Deck and hatch of a fire robot close one hull opening against hose jets, from -20 to 40 °C. Design the seal under both. The parts are welded plate and stray by a few millimetres.

Datum: mid-hull x 0, y forward, in mm. The seat is 570 wide, from y -610 to 700. It is level from y -340 to 330, then falls 13° aft and 10° forward. Its rim is 35 wide. Deck and hatch meet at y 330 over a cross strap reaching 50 to each side. A pipe needs the rear edge open for 130; its own seal presses on the two ends.

Steel sleeves, 15 outside and 6 long, stand at 28 screws:
- level: x ±267.5 at y -295, -145, 5, 155, 305; x ±88 at y 305
- aft slope, from its knee: ±267.5 at 110 and 258; ±125 at 258
- front slope: ±267.5 at 25, 190, 358; ±88 at 25, 358

200 a year.

Plates that stray by millimetres rule out an O-ring or thin sheet. I use closed-cell EPDM sponge, 10 mm thick. The 6 mm sleeves stop it at 4 mm of squeeze, or 40%, so it follows the waves and can't be crushed by tightening.

One piece serves deck and hatch, so no joint in the seal lies under their seam. It is cut flat from sheet and simply bends over the two knees. The band keeps the rim's full 35 mm. At the seam it widens to a 100 mm cross band, which puts sponge under both plate edges and both rows of screws.

The sleeve holes are 14.5 mm, half a millimetre under the sleeves, so the sponge grips them until the screws are in. At least 8 mm of sponge remains on either side of each hole along the rim. The gap at the rear is 130.3 mm wide, with square ends for the pipe's seal to press on.

The part in FreeCAD (millimetres):

```python
"""Deck gasket."""

import math
import FreeCAD as App
import Part
from FreeCAD import Vector

HULL_HALF = 285
DECK_Z = 490
WALL_Y = -610
NOSE_Y = 700
PLATE_R = 16
REAR_KNEE, FRONT_KNEE, REAR_SLOPE, FRONT_SLOPE = -340, 330, 13, 10
DECK_T = 10
FRAME_W = 35
SPONGE_T = 10
SPACER_HOLE = 14.5
REAR_RUN = (REAR_KNEE - WALL_Y) / math.cos(math.radians(REAR_SLOPE))
FRONT_RUN = (NOSE_Y - FRONT_KNEE) / math.cos(math.radians(FRONT_SLOPE))
DECK_SCREW_X = HULL_HALF - FRAME_W / 2
REAR_ROW, FRONT_ROW = -258, 358  # the last screws, along each slope from its knee
STRAP_HALF = 50
PIPE_D = 114.3
PIPE_WAY = PIPE_D + 16
SIDES = (-1, 1)


def at(x, y, z=0, tilt=0):
    return App.Placement(Vector(x, y, z), App.Rotation(Vector(1, 0, 0), tilt))


MID_DECK = at(0, 0, DECK_Z)
REAR_DECK = at(0, REAR_KNEE, DECK_Z, REAR_SLOPE)
FRONT_DECK = at(0, FRONT_KNEE, DECK_Z, -FRONT_SLOPE)
DECK_SCREWS = ([MID_DECK * at(s * DECK_SCREW_X, y) for s in SIDES for y in (-295, -145, 5, 155, 305)] + [MID_DECK * at(s * 88, 305) for s in SIDES]
               + [REAR_DECK * at(s * x, y) for s in SIDES for x, y in ((DECK_SCREW_X, -110), (DECK_SCREW_X, REAR_ROW), (125, REAR_ROW))])
HATCH_SCREWS = [(s * x, y) for s in SIDES for x, y in ((88, 25), (DECK_SCREW_X, 25), (DECK_SCREW_X, 190), (DECK_SCREW_X, FRONT_ROW), (88, FRONT_ROW))]
RIM_SCREWS = DECK_SCREWS + [FRONT_DECK * at(x, y) for x, y in HATCH_SCREWS]


def outline(points):
    """A polygon face from (point, radius) pairs; a radius above 0 rounds that corner."""
    corners = []
    for i, (p, radius) in enumerate(points):
        if not radius:
            corners.append((p, None, p))
            continue
        u = (points[i - 1][0] - p).normalize()
        v = (points[(i + 1) % len(points)][0] - p).normalize()
        half = u.getAngle(v) / 2
        reach = radius / math.tan(half)
        middle = p + (u + v).normalize() * (radius / math.sin(half) - radius)
        corners.append((p + u * reach, middle, p + v * reach))
    edges = []
    for (start, middle, end), following in zip(corners, corners[1:] + corners[:1]):
        if middle is not None:
            edges.append(Part.Arc(start, middle, end).toShape())
        edges.append(Part.LineSegment(end, following[0]).toShape())
    return Part.Face(Part.Wire(edges))


def strip(points, thick):
    """The section of bent sheet that lies under the points; each radius is the inner one of a downward bend."""
    ways = [(b[0] - a[0]).normalize() for a, b in zip(points, points[1:])]
    near, far = [], []
    for (p, radius), a, b in zip(points, ways[:1] + ways, ways + ways[-1:]):
        q = p + Vector(1, 0, 0).cross(a + b) * (thick / (1 + a.dot(b)))
        near.append((p, radius + thick if radius else 0))
        far.append((q, radius))
    return outline(near + far[::-1])


def plate(length, width, place, radius=0):
    """A cutter that goes 60 down from its place."""
    block = Part.makeBox(length, width, 60, Vector(-length / 2, -width / 2, -60))
    if radius:
        block = block.makeFillet(radius, [e for e in block.Edges if e.BoundBox.ZLength > 1])
    return block.transformed(place.toMatrix())


def drill(d, depth, places):
    pin = Part.makeCylinder(d / 2, depth, Vector(0, 0, -depth))
    return [pin.transformed(place.toMatrix()) for place in places]


def deck_line(drop, radius):
    """From nose to tail, so far under the deck's top."""
    def end(y, knee, slope):
        z = DECK_Z - abs(y - knee) * math.tan(math.radians(slope)) - drop / math.cos(math.radians(slope))
        return Vector(-HULL_HALF, y, z), 0
    front_y = FRONT_KNEE - drop * math.tan(math.radians(FRONT_SLOPE / 2))
    rear_y = REAR_KNEE + drop * math.tan(math.radians(REAR_SLOPE / 2))
    return [end(NOSE_Y, FRONT_KNEE, FRONT_SLOPE), (Vector(-HULL_HALF, front_y, DECK_Z - drop), radius),
            (Vector(-HULL_HALF, rear_y, DECK_Z - drop), radius), end(WALL_Y, REAR_KNEE, REAR_SLOPE)]


width, rear, front = 2 * (HULL_HALF - FRAME_W), REAR_RUN - FRAME_W, FRONT_RUN - FRAME_W
part = strip(deck_line(DECK_T, PLATE_R), SPONGE_T).extrude(Vector(2 * HULL_HALF, 0, 0))
part = part.cut(plate(width, FRONT_KNEE - REAR_KNEE, MID_DECK * at(0, (FRONT_KNEE + REAR_KNEE) / 2 - STRAP_HALF), 10))
part = part.cut(plate(width, rear, REAR_DECK * at(0, -rear / 2), 10))
part = part.cut(plate(width, front - STRAP_HALF, FRONT_DECK * at(0, (front + STRAP_HALF) / 2), 10))
part = part.cut(plate(PIPE_WAY, 100, REAR_DECK * at(0, -REAR_RUN)))
part = part.cut(drill(SPACER_HOLE, 30, RIM_SCREWS))

result = part.removeSplitter()
Part.show(result)
```
